- Closes the lower end of a flat braking-resistor element filled with 0.3 to 0.6 mm sand. It holds two winding tubes upright and brings out both connections.
- Datum: centre of the upper face of the earthed plate it stands on. The plate is 1.5 mm thick, with a round-ended opening of 27.6 x 13.6 mm.
- Above the plate, a mica tube surrounds it: 46.4 x 17.6 mm inside, corners 1.5 mm.
- Winding tubes: ceramic, 13 mm diameter, centres 26 mm apart along the opening, lower ends 7 mm up.
- Bare tails, 0.5 x 4 mm, stand 5.75 mm either side of centre, from 20 mm above the datum to 1 mm below. A 3 mm insulated lead joins each tail's outer face and leaves downward.
- 1,150 V DC between tails and to the plate; 2.5 kV AC test; 16 mm creepage.
- The metal case outside the mica reaches an estimated 240 °C.
- 6,000 a year.

The plug must insulate 1,150 V beside a case at about 240 °C, so it is dry-pressed steatite, fired. Every feature lies along the pressing direction, and there are no threads.

- **Body, 45.8 x 17.4 x 12 mm:** it leaves 0.3 and 0.1 mm a side in the mica. Refractory cement fills this gap and keeps the sand in.
- **Pockets, 13.6 mm wide and 5 mm deep:** 0.3 mm of play all round allows for scatter in the fired parts. The tubes are cemented in.
- **Two 9 mm through bores, 14 mm apart:** they reach inward past the pockets, so each tail runs down beside its tube. At least 2 mm of cement surrounds tail and lead.
- **Nose, 27 x 13 mm and 10 mm long:** the tails end level with the earthed plate, so the nose carries the insulation on through it. Creepage is 9 mm down the bore, 2 mm across the rim and 8.5 mm back up: 19.5 mm.
- **Barrier, 3 mm thick and 4 mm high:** it adds 8 mm to the surface path between the tails.

The model, in build123d:

```python
"""Lead plug. Cemented in the liner, not to the case, which grows three times as much; it stands on the lower bracket."""

from build123d import *

CASE_W = 52
CASE_H = 22
CASE_WALL = 1.5
BORE_W = CASE_W - 2 * CASE_WALL
BORE_H = CASE_H - 2 * CASE_WALL
ROOM_W, ROOM_H, ROOM_R = BORE_W - 2.6, BORE_H - 1.4, 1.5  # inside the liner, which slides in with play and is bedded by the sand
PLUG_L, PLUG_H, PLUG_PLAY, POCKET, BARRIER_T, BARRIER_H = 12, ROOM_H - 0.2, 0.3, 5, 3, 4
NOSE_H, NOSE_L, CUP_X, CUP_D = 13, 10, 7, 9  # two bores through the nose, in which the leads are potted
FORMER_D = 13
FORMER_X = 13

with BuildPart() as plug:
    with BuildSketch():
        RectangleRounded(ROOM_W - 2 * PLUG_PLAY, PLUG_H, ROOM_R)
    extrude(amount=PLUG_L)
    with BuildSketch():  # the nose lengthens the creepage from the leads' welds to the bracket
        SlotCenterToCenter(2 * CUP_X, NOSE_H)
    extrude(amount=-NOSE_L)
    with BuildSketch(Plane.XY.offset(PLUG_L)):  # the barrier lengthens that between the tails
        Rectangle(BARRIER_T, PLUG_H)
    extrude(amount=BARRIER_H)
    with Locations((0, 0, PLUG_L)):
        with GridLocations(2 * FORMER_X, 0, 2, 1):  # pockets for the formers
            Hole(FORMER_D / 2 + PLUG_PLAY, POCKET)
        with GridLocations(2 * CUP_X, 0, 2, 1):
            Hole(CUP_D / 2)

result = plug.part
```
